This plate is the floor of a quadcopter's electronics bay; four arms are clamped against its underside by a second plate below them. Datum: centre line, midway between the motor rows, y towards the tail, in mm.

- M3 screws come up from below. Six end in bought knurled nuts (shank 2 long, knurl 4.5, for a 4.2 hole) at (±32.5, -81.3), (±32.5, 14.5), (0, -75.3), (0, -10.5).
- Eight enter 6 mm posts at (±13, -117), (±15.5, -78.2), (±15.5, -4.8), (±10, 79.5).
- Arm roots are 14.6 wide. The front ones point 10.5° ahead of sideways, the rear ones 45° back.
- Boards: M3 on 30.5 squares at y = -41.5 and 36; M2 on a 20 square at 36.
- A strap passes both sides at y = -41.5. Wires need tie points.

A landing can push up with 100 N, 146 mm outboard of a rear outer screw or 120 mm outboard of a front one. Expect wet and grit. 3,000 a year.

The plate has to be stiff and light and hold six threads that are driven from below. I rout it from 2.5 mm carbon-epoxy twill. The nuts' 2 mm shanks then end 0.5 mm short of the arms.

The nut holes are 4.2 mm and left sharp, so that the knurl bites 0.15 mm a side. The flanges sit on top, where the screws pull them tighter. The post holes are 3.2 mm with a lead-in on the underside.

Four lobes carry the plate 8.8 mm past the outer screws, so an arm pushed upwards bears on sheet beyond its screw. It is then 83 mm wide; strength there needs testing. The waist is notched 2 mm deep on each side for the strap.

Triangular windows take out mass and leave crossed webs. Slots 2.2 mm wide and small holes take the ties. There is a round port behind the nose. Drilled holes apart, edges have a 0.3 mm chamfer against chafing.

CAD program (CadQuery, mm):

```python
"""Main plate."""

from math import cos, radians, sin, tan
import cadquery as cq

PLATE_T = 2.5
EDGE_BREAK = 0.3  # chamfer on every routed edge: it spares wires and straps, and leads an arm in between the plates
M3_HOLE = 3.2  # ISO 273 fine: 0.2 of play
M2_HOLE = 2.2
LEAD_IN = 0.3  # where a screw enters a hole
NUT_SHANK_D = 4.2
FRONT_MOTOR = (122.5, -98)
REAR_MOTOR = (116, 98)
FRONT_ANGLE = -10.5
REAR_ANGLE = 45


def on_arm(motor, angle, x):
    """The point of an arm's centre line at x."""
    return (x, motor[1] + (x - motor[0]) * tan(radians(angle)))


def beside(point, angle, along, across):
    """The point that lies along and across an arm from another."""
    a = radians(angle)
    return (point[0] + along * cos(a) - across * sin(a), point[1] + along * sin(a) + across * cos(a))


def both_sides(*points):
    return [(side * x, y) for x, y in points for side in (1, -1)]


NUT_X = 32.5
POST_X = 15.5
FRONT_NUT = on_arm(FRONT_MOTOR, FRONT_ANGLE, NUT_X)
REAR_NUT = on_arm(REAR_MOTOR, REAR_ANGLE, NUT_X)
FRONT_KEY = on_arm(FRONT_MOTOR, FRONT_ANGLE, 0)  # a screw on the centre line keys each pair of roots
REAR_KEY = (0, -10.5)
NOSE_POST = (13, -117)  # 20 clear between the collars, for a 19 mm micro camera
FRONT_POST = on_arm(FRONT_MOTOR, FRONT_ANGLE, POST_X)
REAR_POST = (POST_X, -4.8)
TAIL_POST = (10, 79.5)
NUTS = [*both_sides(FRONT_NUT, REAR_NUT), FRONT_KEY, REAR_KEY]
MIDDLE_POSTS = both_sides(FRONT_POST, REAR_POST)
END_POSTS = both_sides(NOSE_POST, TAIL_POST)
PLATE_L = 204
NOSE_Y = -121
TAIL_Y = NOSE_Y + PLATE_L
BODY_HALF = 16
NOSE_HALF = 13.8
WAIST_HALF = 21
STRAP_HALF = 19
STRAP_FLAT = 8
STRAP_FOOT = 10.5
BAY_HALF = 20
BAY_NECK_HALF = 17.5
LOBE_REACH = 8.8  # beyond the nut: 83 across the lobes
LOBE_HALF = 7.3
LOBE_R = 6
WEB_START = 3  # where the web to the tail bay leaves the rear lobe's end
NOSE_FLARE = [(BODY_HALF, -110, 6), (NOSE_HALF, -105.5, 8)]
MAIN_NOSE = [(7.5, -118.5, 3), (10, NOSE_Y, 3), (BODY_HALF, NOSE_Y, 2), *NOSE_FLARE]
MAIN_TAIL = [
    (BAY_NECK_HALF, 26.5, 18), (BAY_NECK_HALF, 47, 5), (BAY_HALF, 51.5, 5), (BAY_HALF, 59.5, 15),
    (13, TAIL_Y, 2.5), (7.5, TAIL_Y, 2), (5, 78, 3),
]
STACK_Y = -41.5
VIDEO_Y = 36
STACK_PITCH = 30.5  # flight controller standard, 30.5 x 30.5 for M3
MINI_PITCH = 20  # video transmitter standard, 20 x 20 for M2
NOSE_HOLE_Y = -96.5  # a round port between two curved tie slots, behind the camera
NOSE_HOLE_D = 9
ARC_SLOT_R = 8.8
ARC_SLOT_ANGLE = 52
SLOT_W = 2.2
TIE_SLOT = (6, 67.5)
TIE_SLOT_L = 12
TIE_HOLES = [*both_sides((14.2, 59.5)), (0, NOSE_HOLE_Y + ARC_SLOT_R)]
WINDOW_X = 9.4
WINDOW_R = 1.2
SIDE_WINDOW = [(3.9, 0, 2), (WINDOW_X, -8.4, WINDOW_R), (WINDOW_X, 8.4, WINDOW_R)]
FAN_WINDOW = [(0, 2.1, WINDOW_R), (5.2, 10.1, WINDOW_R), (0, 11.5, 10), (-5.2, 10.1, WINDOW_R)]
WING_WINDOW = [(2.3, 15.3, WINDOW_R), (WINDOW_X, 13.9, WINDOW_R), (WINDOW_X, 26.1, WINDOW_R)]
BIG_WINDOW = [(0, 20, WINDOW_R), (6.4, 30, WINDOW_R), (0, 31.8, 12), (-6.4, 30, WINDOW_R)]
WEB_WINDOW = [(19.8, 11.3, 1.5), (28.5, 20, 1.5), (19.8, 26.4, 1.5)]
STACK_GROUP = (STACK_Y, "side fan wing", "fan wing")
MAIN_GROUPS = [(VIDEO_Y, "side fan wing", "fan wing big"), STACK_GROUP, (-90, "", "wing")]


def rounded(corners):
    """A polygon with a radius at each corner: straights and tangent arcs."""
    points = [cq.Vector(x, y, 0) for x, y, _ in corners]
    bends = []
    for before, corner, after, (_, _, radius) in zip(points[-1:] + points, points, points[1:] + points, corners):
        way_in, way_out = (corner - before).normalized(), (after - corner).normalized()
        setback = radius * tan(way_in.getAngle(way_out) / 2)
        bends.append((corner - way_in * setback, corner + way_out * setback))
    last = bends[-1][1]
    path = cq.Workplane("XY").moveTo(last.x, last.y)
    for start, end in bends:
        path = path.lineTo(start.x, start.y).tangentArcPoint((end.x, end.y), relative=False)
    return path.close().val()


def flipped(corners, x_side=1, y_side=1):
    """Corners mirrored in x or y, still running anticlockwise."""
    return [(x * x_side, y * y_side, r) for x, y, r in corners][:: x_side * y_side]


def symmetric(half):
    """A plate's outline from the corners of its +x half, nose first."""
    return rounded(half + flipped(half, x_side=-1))


def windows(groups):
    """Rounded triangles that leave X-shaped webs."""
    motif = {
        "side": [SIDE_WINDOW, flipped(SIDE_WINDOW, x_side=-1)],
        "fan": [FAN_WINDOW],
        "wing": [WING_WINDOW, flipped(WING_WINDOW, x_side=-1)],
        "big": [BIG_WINDOW],
    }
    pattern = []
    for y, aft, ahead in groups:
        shapes = [w for name in aft.split() for w in motif[name]]
        shapes += [flipped(w, y_side=-1) for name in ahead.split() for w in motif[name]]
        pattern += [rounded(corners).translate(cq.Vector(0, y, 0)) for corners in shapes]
    return pattern


def arc_slot(middle):
    """A curved tie slot around the nose port, centred on an angle."""
    centre = (0, NOSE_HOLE_Y)
    first, last = middle - ARC_SLOT_ANGLE / 2, middle + ARC_SLOT_ANGLE / 2
    inner, outer = ARC_SLOT_R - SLOT_W / 2, ARC_SLOT_R + SLOT_W / 2
    return (
        cq.Workplane("XY")
        .moveTo(*beside(centre, first, outer, 0))
        .threePointArc(beside(centre, middle, outer, 0), beside(centre, last, outer, 0))
        .threePointArc(beside(centre, last, ARC_SLOT_R, SLOT_W / 2), beside(centre, last, inner, 0))
        .threePointArc(beside(centre, middle, inner, 0), beside(centre, first, inner, 0))
        .threePointArc(beside(centre, first, ARC_SLOT_R, -SLOT_W / 2), beside(centre, first, outer, 0))
        .close()
        .val()
    )


def along_arm(nut, angle, across, x):
    """The point at x on an edge that runs beside an arm's centre line: ahead of it (-) or behind (+)."""
    return on_arm(beside(nut, angle, 0, across), angle, x)


def sandwich_side():
    """The corners that this plate shares with the clamping plate below the arms: front lobe, waist with its strap notch, rear lobe."""
    return [
        (*beside(FRONT_NUT, FRONT_ANGLE, LOBE_REACH, LOBE_HALF), LOBE_R),
        (*along_arm(FRONT_NUT, FRONT_ANGLE, LOBE_HALF, x=WAIST_HALF), 18),
        (WAIST_HALF, STACK_Y - STRAP_FOOT, 3),
        (STRAP_HALF, STACK_Y - STRAP_FLAT, 3),
        (STRAP_HALF, STACK_Y + STRAP_FLAT, 3),
        (WAIST_HALF, STACK_Y + STRAP_FOOT, 3),
        (*along_arm(REAR_NUT, REAR_ANGLE, -LOBE_HALF, x=WAIST_HALF), 16),
        (*beside(REAR_NUT, REAR_ANGLE, LOBE_REACH, -LOBE_HALF), LOBE_R),
    ]


half = [
    *MAIN_NOSE,
    (*along_arm(FRONT_NUT, FRONT_ANGLE, -LOBE_HALF, x=NOSE_HALF), 9),
    (*beside(FRONT_NUT, FRONT_ANGLE, LOBE_REACH, -LOBE_HALF), LOBE_R),
    *sandwich_side(),
    (*beside(REAR_NUT, REAR_ANGLE, LOBE_REACH, WEB_START), LOBE_R),
    *MAIN_TAIL,
]
openings = [
    *windows(MAIN_GROUPS),
    *[rounded(flipped(WEB_WINDOW, x_side=side)) for side in (1, -1)],
    *[arc_slot(middle) for middle in (0, 180)],
]
plate = (
    cq.Workplane("XY")
    .newObject([symmetric(half), *openings])
    .toPending()
    .pushPoints([(0, NOSE_HOLE_Y)])
    .circle(NOSE_HOLE_D / 2)
    .pushPoints(both_sides(TIE_SLOT))
    .slot2D(TIE_SLOT_L, SLOT_W, 90)
    .extrude(PLATE_T)
    .faces("|Z")
    .edges()
    .chamfer(EDGE_BREAK)
)

# M3 clearance holes with a lead-in, for screws that go up
underside = cq.Plane(origin=(0, 0, 0), xDir=(-1, 0, 0), normal=(0, 0, -1))
plate = (
    plate.copyWorkplane(cq.Workplane(underside))
    .pushPoints([(-x, y) for x, y in MIDDLE_POSTS + END_POSTS])
    .cskHole(M3_HOLE, M3_HOLE + 2 * LEAD_IN, 90)
)

result = (
    plate.copyWorkplane(cq.Workplane("XY", origin=(0, 0, PLATE_T)))
    .pushPoints(NUTS)
    .hole(NUT_SHANK_D)  # left sharp, so that the knurl bites
    .pushPoints(TIE_HOLES)
    .hole(M2_HOLE)
    .copyWorkplane(cq.Workplane("XY", origin=(0, STACK_Y, PLATE_T)))
    .rarray(STACK_PITCH, STACK_PITCH, 2, 2)
    .hole(M3_HOLE)
    .copyWorkplane(cq.Workplane("XY", origin=(0, VIDEO_Y, PLATE_T)))
    .rarray(STACK_PITCH, STACK_PITCH, 2, 2)
    .hole(M3_HOLE)
    .rarray(MINI_PITCH, MINI_PITCH, 2, 2)
    .hole(M2_HOLE)
)
```
